The 6.1 kg battery of a spraying drone is lowered into its bay by hand, many times a day, and stands on two of these parts. They should soften the knocks, damp vibration and keep the pack off the metal so that air can pass below.

- Battery: 240 x 175 mm, with a flat base and 4 mm bevels round the bottom edge.
- Deck below: flat aluminium sheet with cooling windows. Measured from the battery's middle, the free strip on each side runs from 101 mm out to a wall at 121 mm.
- A latch above presses down with about 30 N and can be set to the height that results.
- Hard landing: three times the battery's weight, about 105 N a pad with the latch.
- Water and pesticide get in. 600 a year.

Where the deck's free strip and the battery's flat base overlap, there are 15 mm of width, from 101 to 116 mm out. A pad 12 mm wide fits there without hanging over a window or touching the bevel. At 160 mm it supports nearly the whole 167 mm of flat base, so the pack can't rock.

The pad is 5 mm thick. That leaves an air gap under the battery and some rubber to give when it is set down hard. The load is small: 105 N on 12 x 160 mm is 0.055 MPa, so the rubber won't take much of a set.

With a constant thickness, it is simply die-cut from 5 mm EPDM sheet, which stands water and most sprays. The corners are rounded to 3 mm, since sharp ones would be the first to peel. It is glued to the deck, and a worn pad can be scraped off and replaced.

CAD program (FreeCAD, mm):

```python
"""Battery pad. The origin is the middle of its foot, which is glued down 108 mm to the side of the battery's middle."""

import FreeCAD as App
import Part
from FreeCAD import Vector

BATTERY_PAD = (12, 160, 5)


def block(size, at, corner):
    """A pad that stands on the middle of its foot, with round upright corners."""
    pad = Part.makeBox(*size, Vector(*at) - Vector(size[0] / 2, size[1] / 2, 0))
    upright = [e for e in pad.Edges if abs(e.CenterOfMass.z - at[2] - size[2] / 2) < 1e-6]
    return pad.makeFillet(corner, upright)


pad = block(BATTERY_PAD, (0, 0, 0), 3)

result = pad
Part.show(result)
```
